A rubber track is tightened by an M10 screw that draws its idler backward. The screw's head needs an abutment on the track frame. The datum is the screw's axis, at the face where the head bears.

- The frame's flat outer face lies 11 mm inboard of the axis.
- The idler's slider passes above, its lower edge 14.5 mm over the axis.
- The idler wheel's face is 17 mm outboard.
- Along the screw there is room for 13 mm, before the collar nut that keeps the screw in place. The nut turns with the screw and is 18.5 mm over its corners; the screw's head is 16 mm across.
- One of the frame's M10 bolts sits 35 mm below the axis and 11 mm forward of the datum. It is tightened after the piece is welded on, with a 16 mm socket.
- The screw turns freely in the piece and pulls it forward with up to 3.6 kN, when the drive is at its peak and the slider's clamps have slipped.
- It is never removed.
- Two per machine, 300 a year.

This is a small block in bending: 3.6 kN acts 11 mm from the frame. Cut from 12 mm S235 plate, with a foot 32 mm high, it sees 3,600 x 11 / (32 x 12² / 6) = 52 MPa. Twelve millimetres also fits the 13 mm of room along the screw.

The laser makes outline and hole together, two bevels are ground along the foot, and the block is welded on there. The hole is 11 mm, plain, so the M10 screw turns in it.

A square foot would need fillet welds in its corners, and they would jam the screw: the collar nut's corners pass 1.8 mm from the frame, and the head 3 mm. So the foot has a 3 mm x 45° bevel along its front and rear edges, welded full and dressed flush, with no weld round its upper and lower ends. The two welds then see 3,600 x 11 / 9 / (3 x 32) = 46 MPa.

The shape is lopsided on purpose. Above the axis it stops at 12 mm, which leaves 2.5 mm under the slider. Below, the foot runs down to 20 mm for a longer weld, which leaves 15 mm to the middle of the frame bolt, enough for its socket. Outboard it ends 12 mm from the axis, 5 mm short of the wheel, and its two outer corners are rounded by 6 mm.

The model, in CadQuery:

```python
"""Tension lug."""

import cadquery as cq

HULL_X = 300
PANEL_D = 22
FRAME_T = 8
FRAME_X = HULL_X + FRAME_T
TENSION_X = 319
LUG_T = 12
LUG_BEVEL = 3  # along the foot's front and rear edges, for welds dressed flush: the screw's head and collar nut turn close to the frame
CLEAR = {3: 3.4, 4: 4.5, 5: 5.5, 6: 6.6, 8: 9, 10: 11, 12: 13.5, 16: 16.5, PANEL_D: 22.4}


def screw_block(corners, hole, thickness):
    """A block with a hole for the tension screw; x runs outward and y upward.

    The screw's head bears at z = 0 on the left lug, and at z = thickness on the right one.
    """
    return (
        cq.Workplane("XY")
        .polyline(corners).close()
        .moveTo(0, 0).circle(hole / 2)
        .extrude(thickness)
    )


foot = FRAME_X - TENSION_X

lug = (
    screw_block([(foot, -20), (12, -12), (12, 12), (foot, 12)], CLEAR[10], LUG_T)
    .edges("|Z and >X").fillet(6)
    .edges("|Y and <X").chamfer(LUG_BEVEL)
)

result = lug
```
